Each axis of a nano positioning stage is read by a capacitive probe, a ceramic plate 7 mm wide, 10 mm high and 1 mm thick. Design its support. At assembly the probe is pushed against a 0.25 mm shim on its target and then fixed, so the support must allow at least 0.2 mm of adjustment towards or away from the target.

Datum: the seat on the frame's floor, directly below the middle of the probe's back face. The probe stands upright, from 1 to 11 mm above the seat. Two M2.5 threads lie 3.4 mm behind the back face, 5.6 mm apart, their midpoint 0.8 mm to one side: seen from behind the probe, to the right at one place and to the left at the other.

A fixed clamp stands 7.2 mm behind the back face. At the tighter place, a moving yoke on one side and a circuit board on the other leave a room 12.4 mm wide, centred on the threads. At one of the two places a deck covers everything 13 mm above the seat; a key gets through it by a 2.5 mm hole over each thread. There is no load except the probe's weight, but any creep shows as a false reading. 400 a year, indoors.

Stability matters here and strength does not, so this is a solid block of 7075-T6, 11 x 6.8 x 11 mm, with no thin walls. The face for the probe and the face on the seat are milled in one set-up, which keeps the probe upright.

At 11 mm high, the block backs the probe up to its top edge. It leaves 2 mm below the deck for low screw heads. At 6.8 mm deep, it clears the clamp behind by 0.4 mm. At 11 mm wide, it clears the yoke and the circuit board by 0.7 mm each.

The screws run down through the whole block, where the key can reach them through the deck. Their holes are 3.1 mm for M2.5 screws, so the block can slide 0.3 mm either way against the shim before it is tightened.

The holes are centred on the block, so one block serves both places, and the probe is bonded 0.8 mm off its middle: to the left on half of the blocks and to the right on the other half. The face extends at least 1.2 mm past each side of the plate.

CAD program (build123d, mm):

```python
"""Probe carrier. Its wide holes let the probe be set against a shim.
The origin is on the seat, under the middle of the block: 3.4 mm behind the brief's datum and 0.8 mm to one side. The probe's face looks to -Y"""

from build123d import *

CARRIER_W = 11
CARRIER_T = 6.8
CARRIER_H = 11
CARRIER_PITCH = 5.6
CARRIER_HOLE = 3.1
UP, DOWN = (Align.CENTER, Align.CENTER, Align.MIN), (Align.CENTER, Align.CENTER, Align.MAX)


def on(z, points):
    return Locations(*[(x, y, z) for x, y in points])


def blind_hole(d, depth):
    Cylinder(d / 2, depth, align=DOWN, mode=Mode.SUBTRACT)


with BuildPart() as carrier:
    Box(CARRIER_W, CARRIER_T, CARRIER_H, align=UP)
    with on(CARRIER_H, [(s * CARRIER_PITCH / 2, 0) for s in (-1, 1)]):
        blind_hole(CARRIER_HOLE, CARRIER_H)

result = carrier.part
```
